- Right-hand crank of a motor-driven leg trainer; 400 a year.
- Datum: the machine's middle plane, on the shaft's axis.
- Shaft end: a 1:10 taper, 20 mm across at 38 mm out, ending at 56.5 mm. A 4 mm key points along the crank, its top 10.8 mm from the axis. The end takes an M8 × 1 bolt with a 21 mm flange.
- The housing's face is 45.5 mm out, with a 34 mm hole for the hub. No gap beside the moving crank may reach 8 mm.
- The pedal pin lies 90 mm from the shaft, M18 × 1.5 right-handed. Its 25 mm collar seats 70 mm out, and the 1.5 mm radius under the collar reaches 18.7 mm across.
- Technicians remove the crank with an M24 × 1.5 puller. In use a 30 mm plastic cap closes the hole, screwed 8.3 mm deep into the same thread.
- Loads: 34 N·m of torque, and a 1000 N spasm along the crank, 177.5 mm out.
- Wiped with disinfectant.

The spasm bends the arm sideways, so thickness matters most. Between the pin's seat at 70 mm and the housing at 45.5 mm I keep a 5.5 mm gap, too small for a finger, and that leaves an arm 19 mm thick. It tapers from 24 to 18 mm wide. At the outer end of its shallow flute the spasm gives about 125 MPa, which C45 carries.

The hub reaches inward as a 32 mm boss, with 1 mm all round in the housing's hole. Its bore follows the shaft's taper, and the keyway reaches 11 mm from the axis, which clears the key.

A 12.5 mm deep recess puts the bolt's seat 1 mm beyond the shaft's end, so the bolt can draw the taper tight. The first 10 mm carry the puller's thread, with 5 mm of hub left round it. The pedal boss is 30 mm across, enough for the whole collar. With a sharp edge the pedal hole, once tapped to a bore of 16.4 mm, would catch the radius under the collar and hold the collar about 0.5 mm off its seat. So I countersink it at 90° to 19 mm across, which clears the radius's 18.7 mm.

It is milled from flat bar, then polished and chromed for wiping.

The model, in build123d:

```python
"""Crank. z = 0 is the hub's inner end, 40 mm out from the machine's middle plane, and z points outward; x runs from the shaft's axis to the pedal pin."""

from build123d import *

HALF = 45.5
CRANK_R = 90
FINE_PITCH = 1.5
MAIN_BEARING = (20, 55, 14, 28.5)
TAPER = 0.1
TAPER_Y = 38
CRANK_KEY = (4, 4)
CRANK_KEYWAY = 11
LEAD_IN = 0.5
CRANK_HUB, CRANK_BOSS, ARM_W, CRANK_FLUTE, CRANK_EDGE = 34, 30, (24, 18), (50, 9, 2), 1.5
CRANK_IN, CRANK_OUT, CRANK_GAP = 40, 70, 5.5  # the arm runs this close to the cover: under 8, no finger gets in
CRANK_T, ARM_T = CRANK_OUT - CRANK_IN, CRANK_OUT - HALF - CRANK_GAP
PULLER_THREAD, PULLER_TAP = 24, 10  # M24 x 1.5 for the technicians' puller; the cap screws into it
CRANK_RECESS = (PULLER_THREAD - FINE_PITCH, 12.5)  # for the crank bolt's head: diameter and depth
PEDAL_THREAD = 18  # M18 x 1.5, left-handed on the left, for a foot centred 107.5 mm out from the pin's seat
PEDAL_SINK = 19  # across the 90 degree countersink, which clears the radius under the pin's collar; in the tapped bore it goes 1.3 deep


def outline(corners, grow=0):
    """A face through corners (x, y), or (x, y, radius) where they are rounded."""
    with BuildSketch(mode=Mode.PRIVATE) as sketch:
        Polygon(*[c[:2] for c in corners], align=None)
        for c in corners:
            if len(c) > 2:
                fillet(sketch.vertices().sort_by_distance(c[:2])[0], c[2])
        if grow:
            offset(amount=grow, kind=Kind.INTERSECTION)
    face = sketch.sketch.faces()[0]
    return face if face.normal_at().Z > 0 else -face


def prism(plane, face, start=-700, end=700):
    return Solid.extrude(plane.offset(start) * face, plane.z_dir * (end - start))


def turned(profile):
    """A solid of revolution about z through (radius, z) corners."""
    return Solid.revolve(Plane.XZ * outline(profile), 360, Axis.Z)


def rod(diameter, start, end, place=Location()):
    return Solid.make_cylinder(diameter / 2, end - start, Plane.XY.offset(start)).moved(place)


def drill(diameter, places, start=-1, end=300):
    """Holes through the piece in work, at (x, y) or along the z of places."""
    add([rod(diameter, start, end, p if isinstance(p, Location) else Pos(*p)) for p in places], mode=Mode.SUBTRACT)


def slab(x, y, z):
    """A box between three pairs of coordinates."""
    return Solid.make_box(abs(x[1] - x[0]), abs(y[1] - y[0]), abs(z[1] - z[0]), Plane((min(x), min(y), min(z))))


def taper_radius(y):
    return (MAIN_BEARING[0] - (y - TAPER_Y) * TAPER) / 2


def crank_outline():
    with BuildSketch(mode=Mode.PRIVATE) as arm:
        Circle(CRANK_HUB / 2)
        Polygon((0, -ARM_W[0] / 2), (CRANK_R, -ARM_W[1] / 2), (CRANK_R, ARM_W[1] / 2), (0, ARM_W[0] / 2), align=None)
        with Locations((CRANK_R, 0)):
            Circle(CRANK_BOSS / 2)
        fillet(arm.vertices().filter_by(lambda v: 5 < v.X < CRANK_R and abs(v.Y) > 5), 12)
    return arm.sketch.face()


with BuildPart() as crank:
    add([prism(Plane.XY, crank_outline(), CRANK_T - ARM_T, CRANK_T), rod(CRANK_HUB - 2, 0, CRANK_T - ARM_T)])
    chamfer(crank.faces().sort_by(Axis.Z)[-1].edges(), CRANK_EDGE)
    with BuildSketch(Plane.XY.offset(CRANK_T)):
        with Locations((CRANK_R / 2 + 2, 0)):
            SlotOverall(*CRANK_FLUTE[:2])
    extrude(amount=-CRANK_FLUTE[2], mode=Mode.SUBTRACT)
    add(turned([(0, 0), (taper_radius(CRANK_IN) + LEAD_IN, 0), (taper_radius(CRANK_IN + LEAD_IN), LEAD_IN), (taper_radius(CRANK_OUT), CRANK_T), (0, CRANK_T)]), mode=Mode.SUBTRACT)
    add(slab((0, CRANK_KEYWAY), (-CRANK_KEY[0] / 2, CRANK_KEY[0] / 2), (0, CRANK_T)), mode=Mode.SUBTRACT)
    drill(CRANK_RECESS[0], [(0, 0)], CRANK_T - CRANK_RECESS[1])
    drill(PULLER_THREAD, [(0, 0)], CRANK_T - PULLER_TAP)
    chamfer(crank.edges(Select.NEW).group_by(Axis.Z)[-1], LEAD_IN)
    drill(PEDAL_THREAD, [(CRANK_R, 0)])
    chamfer(crank.edges(Select.NEW).group_by(Axis.Z)[-1], (PEDAL_SINK - PEDAL_THREAD) / 2)

result = crank.part
```
